A segment display in a splash-proof handheld meter needs a clear cover that protects it and closes the case above it.

Datum: the lower edge of the recess in the case's face, on the centre line.
- Recess: 66.9 mm wide, 88.8 mm high, 1.2 mm deep; corner radii 1.25 mm at the bottom and 5.75 mm at the top.
- Opening in the recess floor: 48 × 71.5 mm, from 8 mm above the datum, centred across. Nothing opaque may cover it.
- The outer face should lie flush with the case, so that dirt wipes off.
- It meets rain, damp cloths and knocks in a field bag, at 0 to 40 °C, and belongs to the IP65 barrier.

Quantity: 20,000 a year, one per meter.

A flat, clear cover needs no mould: I cut it from polycarbonate sheet with a steel-rule die. Polycarbonate takes the knocks of a field bag that would crack glass or acrylic.

The sheet is 1 mm thick. In a 1.2 mm recess that leaves 0.2 mm for a film of adhesive and brings the face flush. The outline is 66.4 × 88.3 mm, which gives 0.25 mm of play all round for cutting tolerance and for the plastic's expansion. The corners are rounded to 1 mm below and 5.5 mm above, to follow the recess.

There are no holes or steps. Round the opening the sheet overlaps the recess floor by more than 7 mm on every side, a wide, unbroken land for the bond that keeps water out.

The model, in OpenSCAD:

```openscad
// Window. The datum, the recess's lower edge, lies at y = 108.95; the sheet begins 0.25 above it.
// The bonded face is z = 0.

$fn = 96;

WINDOW_W = 66.4;
WINDOW_LOW = 109.2;
WINDOW_HIGH = 197.5;
WINDOW_R = [1, 5.5];  // low corners, high corners
WINDOW_T = 1;

module window_shape() {
    hull()
        for (side = [-1, 1]) {
            translate([side * (WINDOW_W / 2 - WINDOW_R[0]), WINDOW_LOW + WINDOW_R[0]])
                circle(r = WINDOW_R[0]);
            translate([side * (WINDOW_W / 2 - WINDOW_R[1]), WINDOW_HIGH - WINDOW_R[1]])
                circle(r = WINDOW_R[1]);
        }
}

linear_extrude(height = WINDOW_T)
    window_shape();
```
